- Both eyelids of a toy puppy, which must blink together through 50°.
- Datum: the common axis of the eyes. X rearward, Z up, Y from the head's middle, left negative.
- Eyes: fixed balls of 17.8 mm radius at Y ±14.8, on 4 mm stems. Each stem is free between Y 10.7 and 12.9 on both sides. The head's wall stays outside 19.6 mm radius.
- Drive: a 2.4 mm pin at Y −10.4 to −12.5 circles at 5.5 mm radius about X 0, Z −13.
- A light spring, 20 mm between hooks with the lids open, ends on a fixed post at X 12.4, Y 11.25, Z −14.2. It closes the lids; the pin opens them.
- A switch at X 10, Y −11.5, Z 4.8 is pressed from above and in front by the open lids.
- Between the eyes a fixed boss runs forward, with its top at Z 12.
- It goes on after the eyes are fixed. 100,000 a year.

Two lids on separate parts would need a link to blink together. I join them with a bar that passes over the boss between the eyes, so one ABS moulding does it.

Between ball and wall there are 1.8 mm. The lids run from 18.1 to 19.05 mm radius, and a 0.25 mm bead along the front edge still clears the wall by 0.3.

The eyes are already in place, so the webs cannot be threaded on. Each has a C-clip with a 4.15 mm bore and a 3.15 mm throat; on a 4 mm stem each finger gives about 0.4 mm as it snaps over. A relief cut round the fingers makes them long enough to bend. The webs are 1.7 mm thick at most, between neighbours 2.2 mm apart.

The left web reaches 19 mm from the eyes' axis, just past the drive pin's centre at its lowest, and its rear edge presses the switch. The right one is shorter and has a 1.2 mm hole for the spring. The pin only pushes to open, so a finger under a lid meets the spring alone.

The model, in FreeCAD:

```python
"""Lid rocker. The axes run as in the brief, but the origin does not lie on the eyes' axis: that axis is at X -13.3, Z 48.7 (LID_AXIS)."""

import math
import FreeCAD as App
import Part
from FreeCAD import Vector

LID_AXIS = (-13.3, 48.7)
EYE_Y = 14.8
LID_IN = 18.1
LID_OUT = 19.05
LID_BEAD = (2, 0.25)  # width and height of the bead along a lid's edge
CAM_ARM = 13
CAM_PIN_R = 5.5
CAM_PIN = 2.4
WEB_IN = 10.7
WEB_OUT = 12.4
CLIP_BORE, CLIP_THROAT, CLIP_T = 4.15, 3.15, 1.3  # the lids' webs snap over the eyes' stems; a finger is strained 3% as it passes
LID_FROM, LID_TO, LID_APEX = 37, 150, 9.7  # from straight ahead, upward; where the lid's edges meet
LID_BAR = [(-10.2, 66.8), (-10.3, 65.5), (-3.1, 62.9), (-3.2, 64.2)]  # section of the bar between the lids
HOOK_HOLE = 1.2

ALONG_Y = App.Rotation(Vector(0, 0, -1), Vector(-1, 0, 0), Vector(0, 1, 0), "ZXY")  # axis along Y, seam at the bottom


def spot(axis, p, level):
    """The point at p across an axis, and at level along it."""
    return Vector(*{"x": (level, *p), "y": (p[0], level, p[1])}[axis])


def peg(p, start, end, d):
    """A round post or hole along Y, d across."""
    post = Part.makeCylinder(d / 2, abs(end - start))
    post.Placement = App.Placement(spot("y", p, min(start, end)), ALONG_Y)
    return post


def slab(axis, corners, start, end):
    """A polygon drawn along an axis."""
    points = [spot(axis, p, start) for p in corners]
    face = Part.Face(Part.makePolygon(points + points[:1]))
    return face.extrude(spot(axis, (0, 0), end - start))


def box(a0, a1, b0, b1):
    return [(a0, b0), (a1, b0), (a1, b1), (a0, b1)]


def polar(p, r, degrees):
    return (p[0] + r * math.cos(math.radians(degrees)), p[1] + r * math.sin(math.radians(degrees)))


LID_HALF = math.degrees(math.asin(CAM_PIN_R / CAM_ARM))  # half of the lids' swing
LID_HOOK = polar(polar(LID_AXIS, 9, 270 - LID_HALF), CAM_PIN / 2 + 1.5, 180 - LID_HALF)
WEB_REAR = [polar(LID_AXIS, LID_IN + 0.1, 180 - LID_TO), (LID_AXIS[0] + 4.2, LID_AXIS[1] + 0.5)]  # the edge of the lids' webs that presses the home switch


def lid_wedge(inset=0.0):
    """All that lies above the lids' edges, or by inset further up from the front one."""
    apex = polar(LID_AXIS, LID_APEX + inset, 180 - LID_TO)
    lash = polar(LID_AXIS, LID_IN, 180 - LID_FROM - math.degrees(inset / LID_IN))
    front = [a + 3 * (b - a) for a, b in zip(apex, lash)]
    return slab("y", [apex, front, (front[0], 130), (60, 130), polar(LID_AXIS, 80, 180 - LID_TO)], -70, 70)


def lid_ball(way, r):
    ball = Part.makeSphere(r)
    ball.Placement = App.Placement(spot("y", LID_AXIS, way * EYE_Y), ALONG_Y)
    return ball


def lid_side(way):
    return slab("y", box(-40, 20, 20, 80), way * (WEB_IN + 0.3), way * 40)


def lid_web(way):
    """The plate that carries a lid on the eye's stem; the left one reaches down to the cam's pin, the right one to the spring."""
    def edge(t, off=0):
        return polar(polar(LID_AXIS, t, 270 - LID_HALF), CAM_PIN / 2 + 0.02 + off, 180 - LID_HALF)

    reach = CAM_ARM + CAM_PIN_R + 0.5 if way < 0 else 11
    corners = [*(polar(LID_AXIS, LID_IN + 0.1, 180 - LID_FROM - (LID_TO - LID_FROM) * k / 12) for k in range(13)),
               WEB_REAR[1], (LID_AXIS[0] + 2.7, LID_AXIS[1] - 3.3), (LID_AXIS[0] - 1, LID_AXIS[1] - 3.5), edge(4.6), edge(reach), edge(reach, 2.6)]
    y, t, h = way * (WEB_IN + WEB_OUT) / 2, (WEB_OUT - WEB_IN) / 2, LID_AXIS[1]
    section = [(y - t + 0.36, h - 20), (y + t - 0.36, h - 20), (y + t, h + 20), (y - t, h + 20)]
    return slab("y", corners, way * 9, way * 14).common(slab("x", section, -40, 20))


def lid_clip(way):
    """What is cut out of a web to leave two curved fingers round the eye's stem: the bore, its throat with a lead-in, and a relief."""
    (u, h), r, half = LID_AXIS, CLIP_BORE / 2, CLIP_THROAT / 2
    ends, tip = (way * (WEB_IN - 0.3), way * (WEB_OUT + 0.3)), h - math.sqrt(r * r - half * half) - 0.2
    throat = slab("y", [(u - half, h), (u + half, h), (u + half, tip), (u + half + 1.5, tip - 2.6), (u - half - 1.5, tip - 2.6), (u - half, tip)], *ends)
    root = slab("y", [LID_AXIS, polar(LID_AXIS, 8, 70), polar(LID_AXIS, 8, 110)], *ends)
    relief = peg(LID_AXIS, *ends, CLIP_BORE + 2 * CLIP_T + 2.2).cut(peg(LID_AXIS, *ends, CLIP_BORE + 2 * CLIP_T)).cut(root)
    return peg(LID_AXIS, *ends, CLIP_BORE).fuse(throat).fuse(relief)


def make_lid_rocker():
    wide, high = LID_BEAD
    parts = []
    for way in (-1, 1):
        shell = lid_ball(way, LID_OUT + high).cut(lid_ball(way, LID_IN)).common(lid_side(way))
        lid = shell.common(lid_wedge()).cut(lid_wedge(wide).cut(lid_ball(way, LID_OUT)))
        parts += [lid, lid_web(way)]
    parts.append(slab("y", LID_BAR, -WEB_IN - 0.9, WEB_IN + 0.9))
    rocker = parts[0].multiFuse(parts[1:]).removeSplitter()
    for hole in (lid_clip(-1), lid_clip(1), peg(LID_HOOK, 0, 14, HOOK_HOLE)):
        rocker = rocker.cut(hole)
    return rocker.removeSplitter()


result = make_lid_rocker()
Part.show(result)
```
